Each cabinet door turns at its top on a brass pin, 3.92 mm across, soldered into this part and hanging 14 mm below it. The cabinet's lid must lift off without touching the doors, so the part is carried by the side wall alone. From the pin's axis, the 12 mm plywood wall begins 7.5 mm behind and runs straight back, centred on the pin. Its top edge is cut down 2 mm for you, as far as 60 mm behind the pin, and the lid lies on the uncut edge. Up to 30 mm behind the pin the wall is cut away by 4 mm on its inner face for a rail. A spring in the door pushes the pin up with 12 N all the time, also when the lid is off. Indoor use, slightly visible; 400 a year.

The 2 mm recess sets the thickness: a flat strap of brass C260, laser-cut, drilled in a jig and lacquered. Brass solders well to the pin. It is 11 mm wide with round ends and 65 mm long, so it stays within the wall's width and ends inside the recess.

The pin's hole is reamed to 4 mm, which leaves a thin gap for solder. Two 2.7 mm holes for wood screws are 40 and 54 mm behind it, where the wall has its full thickness again. They are countersunk from above, so the lid lies flat.

With the lid off, 12 N at 40 mm from the first screw make 480 N mm. Counting only the 6 mm of brass left beside the countersink, that is 120 MPa, which hard-rolled sheet carries. The strap then lifts about 0.3 mm at the pin.

The part in CadQuery (millimetres):

```python
"""Pivot strap, drawn upside down: the bottom face here lies up, under the lid. The pin's axis is at the origin, and +x runs back along the wall."""

import cadquery as cq

PIVOT_W = 11
PIVOT_T = 2
STRAP_SCREWS = (40, 54)
PIVOT_D = 4

strap = (
    cq.Workplane("XY")
    .center(STRAP_SCREWS[-1] / 2, 0)
    .slot2D(STRAP_SCREWS[-1] + PIVOT_W, PIVOT_W)
    .extrude(PIVOT_T)
)

# The pin's hole, and the screw holes, sunk in the bottom face.
strap = (
    strap.faces("<Z")
    .workplane(origin=(0, 0, 0))
    .hole(PIVOT_D)
    .faces("<Z")
    .workplane(origin=(0, 0, 0))
    .pushPoints([(x, 0) for x in STRAP_SCREWS])
    .cskHole(2.7, 5, 90)
)

result = strap
```
